An electric grill stands on a cart with two wheels at the back. This leg joins the left wheel to the bowl. Sizes are in mm from the point on the floor under the bowl's centre: x to the right, y to the rear, z up.

- Axle: level, along x, at y 257, z 73. It runs in a steel sleeve, 16 outside and 40 long, whose outer end is at x −239. The wheel's rim starts at x −250 and its tread's middle is at x −268.
- Top: welded under a flat plate at z 657.5, which covers x −76 to 98 and y 102 to 190. Keep clear of a nut, 12 across, at x −45, y 116.
- A cross member to the other leg, 60 high, meets it from 23 below to 37 above the axle.
- Shelf: a 5 mm rod along y enters from the front at x −146, z 367, and ends at y 223.
- Load: 150 N on this wheel.
- Outdoors all year. 60,000 a year.

The top has to land about 175 mm inboard of the axle. A straight leg would lean 16 degrees sideways there, and the sleeve would cross it askew. So the leg rises straight past the axle and then bends 20 degrees inward, in a plane that leans 9.5 degrees forward.

I use 40 × 1.2 mm steel tube, which makes the 40 mm sleeve flush on both sides. The bend has a radius of 120 mm, three diameters, so the thin wall doesn't need to wrinkle. The top is cut level to sit flat under the plate, centred at x −45, y 159, behind the nut.

The top's centre is 244 mm from the tread's middle, seen from above, and 150 N × 244 mm over 1,378 mm³ is 27 MPa. At the sleeve's holes, where about half of the section modulus is left, 150 × 49 / 730 is 10 MPa.

The sleeve's holes are 16.25 mm. The shelf's hole is 5.8 mm, in the front wall only, so the rod's end stays captive inside. There is also a 7 mm hole in front at axle height. The leg is sawn, bent, drilled, welded and powder-coated.

The model, in FreeCAD:

```python
"""Left rear leg.

Drawn in its own leaning plane: the origin is on the axle's line, at the brief's
x 0, y 257, z 73, and z leans 9.5 degrees forward. REAR moves it to its place on the cart.
"""

from math import cos, radians, sin, tan
import FreeCAD as App
import Part
from FreeCAD import Vector

FLOOR_Z = 660
TUBE_D, TUBE_WALL, LEAN, PLATE_T = 40, 1.2, 9.5, 2.5
WHEEL_R = 73
REAR_Y = 257
REAR = App.Placement(Vector(0, REAR_Y, WHEEL_R), App.Rotation(Vector(1, 0, 0), LEAN))
REAR_X, REAR_LOW, REAR_KNEE, REAR_SPLAY, REAR_BEND, VENT_D = 219, -32, 115, 20, 120, 7
LEG_TOP = FLOOR_Z - PLATE_T
AXLE_SLEEVE = (11, 16)
SHELF_Z = 367
SHELF_ROD = 5
SHELF_REAR_X = 146
SHELF_HOLE = 5.8


def rear_leg_y(z):
    return REAR_Y - (z - WHEEL_R) * tan(radians(LEAN))


REAR_UPPER = ((LEG_TOP - WHEEL_R) / cos(radians(LEAN)) - REAR_KNEE) / cos(radians(REAR_SPLAY)) + 11  # from the knee, before it is mitred

side = -1


def above_knee(length):
    """Point on the splayed upper part of the leg."""
    return Vector(
        side * (REAR_X - length * sin(radians(REAR_SPLAY))),
        0,
        REAR_KNEE + length * cos(radians(REAR_SPLAY)),
    )


bend = REAR_BEND * tan(radians(REAR_SPLAY / 2))  # from the knee to the ends of the bend

foot = Vector(side * REAR_X, 0, REAR_LOW)
bend_start = Vector(side * REAR_X, 0, REAR_KNEE - bend)
bend_middle = Vector(
    side * (REAR_X - REAR_BEND * (1 - cos(radians(REAR_SPLAY / 2)))),
    0,
    REAR_KNEE - bend + REAR_BEND * sin(radians(REAR_SPLAY / 2)),
)
bend_end = above_knee(bend)

path = Part.Wire([
    Part.LineSegment(foot, bend_start).toShape(),
    Part.Arc(bend_start, bend_middle, bend_end).toShape(),
    Part.LineSegment(bend_end, above_knee(REAR_UPPER)).toShape(),
])


def sweep_circle(radius):
    """Solid round bar along the path."""
    profile = Part.Wire(Part.makeCircle(radius, foot, Vector(0, 0, 1)))
    return path.makePipeShell([profile], True, False)


leg = sweep_circle(TUBE_D / 2).cut(sweep_circle(TUBE_D / 2 - TUBE_WALL))

# mitre under the floor plate
above = Part.makeBox(1000, 1000, 200, Vector(-500, REAR_Y - 500, LEG_TOP))
above.Placement = REAR.inverse() * above.Placement
leg = leg.cut(above)

# axle sleeve, through both walls
axle_hole = Part.makeCylinder(
    (AXLE_SLEEVE[1] + 0.25) / 2, 44, Vector(side * REAR_X - 22, 0, 0), Vector(1, 0, 0)
)

# where a rod of the shelf enters the leg
shelf_hole = Part.makeCylinder(
    SHELF_HOLE / 2,
    12,
    Vector(
        side * SHELF_REAR_X,
        rear_leg_y(SHELF_Z) - TUBE_D / 2 - 6,
        SHELF_Z + (SHELF_HOLE - SHELF_ROD) / 2,
    ),
    Vector(0, 1, 0),
)
shelf_hole.Placement = REAR.inverse() * shelf_hole.Placement

vent = Part.makeCylinder(
    VENT_D / 2, 8, Vector(side * REAR_X, -TUBE_D / 2 - 4, 0), Vector(0, 1, 0)
)

result = leg.cut(axle_hole).cut(shelf_hole).cut(vent)
Part.show(result)
```
